A plate filler feeds eight wells at once from a common channel. Each outlet needs a fine spout. With eight to a machine, 1600 are used a year.

Heights are from the underside of the PVC body.
- Hole in the body: 1.25 mm across, leading up into a cross channel of 4.2 mm whose axis is at +5.5.
- The spout must end at -6, where it stands 5.5 mm above the plate.
- Flow: up to 0.6 ml/s a spout, watery reagents and buffers. All eight should deliver alike although they hang on one channel.
- The line may reach 3 bar if it is blocked.
- It gets wiped and sometimes knocked by labware.

Needle tube is sold in this size, so the part is only a cut length: 316 stainless, 1.2 mm outside, 0.8 mm inside. 316 stands salty buffers, and steel survives a knock with a wall of 0.2 mm.

The outside leaves 0.05 mm in the hole for adhesive. The length is 9.5 mm: 6 below the body and 3.5 inside it, so the end just passes the channel's wall at +3.4. As the channel is round, the rim stands 0.1 mm proud at most and only about 0.01 mm at its sides, too little to keep glue out of the bore. So the tube is pushed in from below with its first 1 mm left dry, and the hole wipes the glue back from the end.

The bore makes the outlets equal. At 0.6 ml/s the water runs at 1.2 m/s and loses about 1.3 kPa in the tube and its jet. The velocity head in the channel is only about 0.06 kPa, so the place along the channel hardly matters. The cut ends are tumbled to remove burrs, which would turn the jet aside, and the tube is passivated.

The model, in OpenSCAD:

```openscad
// Manifold tube. z = 0 is the spout's lower end, 6 below the underside of the body.

$fn = 96;

TUBE_D = 1.2;
TUBE_BORE = 0.8;
TUBE_L = 9.5;
eps = 0.01;

difference() {
    cylinder(d = TUBE_D, h = TUBE_L);
    translate([0, 0, -eps])
        cylinder(d = TUBE_BORE, h = TUBE_L + 2 * eps);
}
```
